Could you draw the tail of our combat robot's welded body? We build one robot.

Take the floor's top face on the centre line as datum, in mm. The tail stands between two side plates with inner faces at y ±337.65. Each is 6.35 thick and has a notch 40.4 high and 6.35 deep, centred at z 80. The roof plate lies on it at z 153.65. Two floor brackets, 40 wide and 6.35 thick, are welded to its inner face at y ±250, resting on the floor.

A clear pane covers the outside, held by M6 screws at y ±100 and ±300, z 9 and 145.65. A hand must reach through y −197 to −113, z 82 to 138, to pull the power link, and the machinery should stay visible. The robot may reverse into a wall with 600 N.

The tail must hold the body square yet stay open to hands and eyes, so it is a rim round one large window. It is laser-cut from 6.35 mm S355, the same thickness as the side plates' notches are deep, and welded in.

The plate is 675.3 mm wide and 153.65 mm high. The window leaves 16 mm at the top and sides and an 18 mm sill, with 8 mm corner radii. Its upper edge lies at z 137.65, so the top strip covers the highest 0.35 mm of the space for the hand. The other 55.65 of its 56 mm stay open, and a hand still passes, but the plate as drawn misses the space asked for. The top strip must be narrowed from 16 to 15.65 mm, which puts the window's edge at z 138. The screw holes stay where they are, with 4.65 mm of steel between them and the window.

A 40 mm tab on each side fits its notch and sets the height before welding. The roof plate stiffens the top strip along its length, and the brackets hold the sill to the floor, so a 600 N shove does not rest on the thin rim alone. Eight M6 holes lie in the middle of the sill and the top strip, and are tapped after welding.

The part in build123d (millimetres):

```python
"""Rear frame, drawn lying flat with its outer face at Z = 0.

X is the brief's y. Y is the brief's z plus 37, as it is measured from the ground and not from the floor's top face.
"""

from build123d import *

SIDES = (-1, 1)
PLATE = 6.35  # quarter-inch stock for 6 mm plate
TYRE_R = 127
AXLE_Z = TYRE_R
BASE_W = 700
DECK = AXLE_Z - 90  # top face of the baseplate
BODY_H = 160
STRIP = 16
SILL = 18
WINDOW_R = 8
PANE = 6
ROOF_Z = DECK + BODY_H
FRAME_Y = BASE_W / 2 - PANE
INNER_Y, CEILING = FRAME_Y - PLATE, ROOF_Z - PLATE
TAB = 40
REAR_TAB = DECK + 80


def spaced(first, last, count):
    return [first + (last - first) * k / (count - 1) for k in range(count)]


REAR_SCREWS = [(y, z) for y in spaced(-300, 300, 4) for z in (DECK + SILL / 2, CEILING - STRIP / 2)]

with BuildPart() as part:
    with BuildSketch():
        with Locations((0, DECK)):
            Rectangle(2 * INNER_Y, CEILING - DECK, align=(Align.CENTER, Align.MIN))
        with Locations((0, DECK + SILL)):
            RectangleRounded(2 * (INNER_Y - STRIP), CEILING - STRIP - DECK - SILL, WINDOW_R, align=(Align.CENTER, Align.MIN), mode=Mode.SUBTRACT)
        with Locations([(s * INNER_Y, REAR_TAB) for s in SIDES]):
            Rectangle(2 * PLATE, TAB)
        with Locations(REAR_SCREWS):
            Circle(6 / 2, mode=Mode.SUBTRACT)
    extrude(amount=-PLATE)

result = part.part
```
